This piece takes the motion of a gearbox's first three planets and drives three more, at up to 8,400 rpm, and with 2.5 mN m in a jam. All planets are nylon, 1.1 mm wide, 1.94 mm over 11 teeth of module 0.15, with 0.7 mm bores, on a 1.4 mm radius in a ring of 29 teeth that is 4.26 mm across the tips. Both stages reduce 5.14:1. Counting forward from the steel shim that closes the stack, the first planets lie next to the shim, the motor's sun reaches 1.15 mm and carries a gate pip at its centre, the pins of the output carrier end at 2.0 mm, the second planets run between there and 3.15 mm, and the output disc, with a central recess 0.8 mm across, stands at 3.2 mm. Those pins can push rearward with 20 N in total, which must not clamp a planet. Yearly quantity: 500,000.

One acetal moulding carries a disc, three pins and a seven-tooth sun, since 1 + 29/7 gives the 5.14:1 step. Acetal slides well in nylon. No bearing is needed, because the planets on both sides centre it.

The pins are 0.65 mm thick, with 0.05 mm play in the planets. A jam puts 2.5 / (3 × 1.4) = 0.6 N on each, about 13 MPa at the root. They are 1.15 mm long, 0.05 mm more than the planets, so their ends carry a push to the shim. Collars 0.05 mm high keep the planets off the disc.

The disc is 4.1 mm across, 0.08 mm clear of the ring's teeth, and 0.7 mm thick. That allows a recess 0.45 mm deep in which the motor sun's gate pip turns. This sun is gated at its own centre too, which keeps its teeth round, and its end is bevelled to enter between the planets.

CAD program (FreeCAD, mm):

```python
"""Sun carrier. z = 0 is the disc's front face, 1.95 mm forward of the shim; z rises toward the shim."""

import FreeCAD as App
import Part
from FreeCAD import Vector
from math import acos, asin, cos, pi, radians, sin, sqrt, tan

PIN_FIT = 0.05
PLAY, LEAD_IN = 0.05, 0.05
PIP_ROOM = 0.5  # free height for the pip that a pin gate leaves
MODULE = 0.15
PRESSURE_ANGLE = 20
SHIFT = 0.375
ROOT_FILLET = 0.05
SUN_TEETH = 7
PLANETS = 3
SUN_ROOT, SUN_TIP, SUN_LEAD_IN = 0.8, 1.44, 0.12
ORBIT_R, PLANET_W, PLANET_BORE, PIN_ROOT_R = 1.4, 1.1, 0.7, 0.06
SUN_W = PIN_L = PLANET_W + PLAY
DISC_D = 4.1
DISC_T = 0.7
COLLAR_D = 1.1
COLLAR_H = 0.05
RECESS_D, RECESS_FLOOR_D, RECESS_DEPTH = 0.8, 0.6, PIP_ROOM - PLAY


def rod(d, z0, z1):
    """A cylinder from z0 to z1."""
    return Part.makeCylinder(d / 2, z1 - z0, Vector(0, 0, z0))


def polar(r, angle):
    return Vector(r * cos(angle), r * sin(angle), 0)


def gear_outline(teeth, inner_d, outer_d, shift=0.0):
    """Involute spur teeth, the first on +x, with radial flanks under the base circle."""
    alpha = radians(PRESSURE_ANGLE)
    inner, outer, base = inner_d / 2, outer_d / 2, MODULE * teeth / 2 * cos(alpha)
    thickness = MODULE * (pi / 2 + 2 * shift * tan(alpha))
    at_base = thickness / (MODULE * teeth) + tan(alpha) - alpha
    pitch = 2 * pi / teeth
    radii = [base + (outer - base) * f for f in (0, 0.15, 0.4, 0.7, 1)]
    flank = [(r, at_base - tan(acos(base / r)) + acos(base / r)) for r in radii]
    foot, tip = flank[0][1], flank[-1][1]

    # Root fillets, tangent to the root circle and to the radial flanks
    centre_r = inner + ROOT_FILLET
    root = foot + asin(ROOT_FILLET / centre_r)
    fillet_top = sqrt(centre_r ** 2 - ROOT_FILLET ** 2)

    edges = []
    for middle in (k * pitch for k in range(teeth)):
        sides = []
        for side in (-1, 1):
            centre = polar(centre_r, middle + side * root)
            low = polar(inner, middle + side * root)
            high = polar(fillet_top, middle + side * foot)
            halfway = centre + (low + high - centre * 2).normalize() * ROOT_FILLET
            involute = Part.BSplineCurve()
            involute.interpolate([polar(r, middle + side * half) for r, half in flank])
            sides.append([Part.Arc(low, halfway, high).toShape(),
                          Part.LineSegment(high, polar(base, middle + side * foot)).toShape(),
                          involute.toShape()])
        tip_arc = Part.Arc(polar(outer, middle - tip), polar(outer, middle),
                           polar(outer, middle + tip)).toShape()
        root_arc = Part.Arc(polar(inner, middle + root), polar(inner, middle + pitch / 2),
                            polar(inner, middle + pitch - root)).toShape()
        # Up one side of the tooth, over its tip, down the other side and on to the next tooth
        edges += sides[0] + [tip_arc] + sides[1][::-1] + [root_arc]
    return Part.Face(Part.Wire(edges))


def sun_gear(width):
    """A sun below z = 0; its teeth are bevelled at their free end, to find their way between the planets."""
    teeth = gear_outline(SUN_TEETH, SUN_ROOT, SUN_TIP, SHIFT)
    blank = rod(SUN_TIP + 2 * PLAY, -width, 0)
    end = [e for e in blank.Edges if e.CenterOfMass.z < -width + 1e-6]
    blank = blank.makeChamfer(SUN_LEAD_IN + PLAY, end)
    # The seam of the blank lies in a tooth gap, so that it splits no bevel
    blank = blank.rotated(Vector(0, 0, 0), Vector(0, 0, 1), 180 / SUN_TEETH)
    return teeth.extrude(Vector(0, 0, -width)).common(blank)


def carrier_disc(thickness):
    """Disc with three pins on collars. They are longer than the planets, so their ends take the output carrier's push."""
    root = thickness + COLLAR_H
    pin_d = PLANET_BORE - PIN_FIT
    pin = rod(COLLAR_D, thickness, root).fuse(rod(pin_d, root, root + PIN_L)).removeSplitter()
    foot = [e for e in pin.Edges
            if isinstance(e.Curve, Part.Circle)
            and abs(e.Curve.Radius - pin_d / 2) < 1e-6
            and abs(e.CenterOfMass.z - root) < 1e-6]
    pin = pin.makeFillet(PIN_ROOT_R, foot)
    end = [e for e in pin.Edges if e.CenterOfMass.z > root + PIN_L - 1e-6]
    pin = pin.makeChamfer(LEAD_IN, end)
    pin.translate(Vector(ORBIT_R, 0, 0))

    disc = rod(DISC_D, 0, thickness)
    # The gate pip on the end of the driving sun turns in this recess
    disc = disc.cut(Part.makeCone(RECESS_FLOOR_D / 2, RECESS_D / 2, RECESS_DEPTH,
                                  Vector(0, 0, thickness - RECESS_DEPTH)))
    pins = [pin.rotated(Vector(0, 0, 0), Vector(0, 0, 1), k * 360 / PLANETS) for k in range(PLANETS)]
    return disc.multiFuse(pins).removeSplitter()


disc, sun = carrier_disc(DISC_T), sun_gear(SUN_W)

result = disc.fuse(sun).removeSplitter()
Part.show(result)
```
